Under each rear motor of a farm drone, a spray atomiser must hang at least 180 mm below a pivot in use and swing up by 90° to lie along the arm. The pivot is an M6 bolt between cheeks 35 mm apart, with a 1 mm friction washer on each side; when hanging, the part must stop against a downward face 14 mm above the bolt that begins 32 mm outboard of it. Folded, it snaps into a 39 mm round clip, 205 mm inboard of the bolt and 17 mm below it. The 170 g atomiser motor has a plug 32.8 mm across and 18 mm long with an M3 side thread, and brings a 6 mm hose and a thin lead. Supply 16,000 a year, for wet chemicals and rotor wash.

A hollow arm is light and stiff, and its open end can house the atomiser's plug. PA6-GF30 stands the wet, and one mould with a long core from that end makes the tube in a single shot.

The tube ends 215 mm from the bolt. Its last part is 39 mm across for the clip and bored to take the plug, which an M3 screw holds 10 mm from the end. The middle is slimmer, about 31 mm.

At the pivot, the eye is 33 mm wide to fill the cheeks less their washers. Pockets from both sides leave ribs round a 3 mm web, so this thick block cools evenly. Its heel has a flat 14 mm from the bolt that meets the stop.

Hose and lead run outside, tied at two saddles between fins that shield them.

The part in CadQuery (millimetres):

```python
"""Lance, drawn folded: x points outboard and z up. The origin is on the tube's axis, 17 below the bolt."""

import cadquery as cq

DRAFT = 1.5
LANCE_PIVOT = -52
LANCE_Z = -69
LANCE_HALF = 16.5
LANCE_LONG = 215


def outline(points):
    """A sketch from corners (x, y, radius)."""
    corners = [p[:2] for p in points]
    sketch = cq.Sketch().polygon([*corners, corners[0]])
    for x, y, radius in points:
        sketch = sketch.reset().vertices(cq.selectors.NearestToPointSelector((x, y, 0))).fillet(radius)
    return sketch.reset()


def turned(profile):
    """A profile of (x, radius) revolved about x."""
    return cq.Workplane("XY").polyline(profile).close().revolve(360, (0, 0, 0), (1, 0, 0))


CAP_UNDER = -38
LANCE_BORE = [(-LANCE_LONG - 1, 0), (-LANCE_LONG - 1, 16.7), (-152, 16), (-124, 12.8), (-24, 11.8), (-24, 0)]
HOSE_SADDLES, LANCE_EYE = (-68, -160), LANCE_PIVOT - LANCE_Z

heel = CAP_UNDER - LANCE_PIVOT      # meets the stop when the lance hangs down
tube = turned([(-LANCE_LONG, 0), (-LANCE_LONG, 19.5), (-152, 19.5), (-124, 15.3), (-98, 15.3), (-96, 16.4), (-19, 15.6), (-17, 0)])
head = (
    cq.Workplane("XZ")
    .placeSketch(outline([(-25, -17, 2), (-16, -17, 6), (-8, -27, 6), (heel, -27, 2), (heel, LANCE_EYE + 14, 13), (-14, LANCE_EYE + 14, 13), (-19, 17, 3), (-25, 17, 2)]))
    .extrude(LANCE_HALF, taper=DRAFT)
    .mirror("XZ", union=True)
)
part = tube.union(head)

pockets = [[(-6.5, -24), (11, -24), (11, -13.2), (-15.5, -13.2)], [(-21.5, -14), (-14, -11), (11, -11), (11, -2), (-21.5, -2)], [(-21.5, 1), (11, 1), (11, 10.5), (-14, 10.5), (-21.5, 13.5)],
           [(6, 13), (11, 13), (11, 21), (6, 21)], [(-16, 13), (-6, 13), (-6, 21), (-13.5, 21)], [(-14, 23), (11, 23), (4.5, 28), (-7.5, 28)]]
for p in pockets:
    pocket = (
        cq.Workplane("XZ", origin=(0, LANCE_HALF + 1, 0))
        .placeSketch(outline([(x, z, 1.5) for x, z in p]))
        .extrude(LANCE_HALF + 1 - 1.5, taper=DRAFT)
    )
    part = part.cut(pocket).cut(pocket.mirror("XZ"))

# the eye, wider toward its mouths
eye = cq.Workplane("XZ").center(0, LANCE_EYE).circle(6.2 / 2).extrude(18, taper=-0.6)
part = part.cut(eye).cut(eye.mirror("XZ"))

for x, r in zip(HOSE_SADDLES, (15.5, 19)):
    for a in (-6, 6):
        part = part.union(turned([(x + a - 1.5, 0), (x + a - 1.5, r), (x + a - 0.8, r + 1.5), (x + a + 0.8, r + 1.5), (x + a + 1.5, r), (x + a + 1.5, 0)]))

# fins that shield the hose
for x, r in zip(HOSE_SADDLES, (15.5, 19)):
    profile = (
        cq.Workplane("YZ", origin=(x + 4, 0, 0))
        .polyline([(0, -2), (0, r - 2), (-6, r - 2), (-r - 10, 0.5), (-r - 10, -2)])
        .close()
        .extrude(4)
    )
    fin = cq.Workplane("XZ").center(x + 6, 14).rect(3, 32).extrude(35, taper=0.6).intersect(profile)
    part = part.union(fin).union(fin.mirror("XZ"))

part = part.cut(turned(LANCE_BORE))
part = part.cut(cq.Workplane("XY", origin=(10 - LANCE_LONG, 0, -20)).circle(3.4 / 2).extrude(5.5))

result = part
```
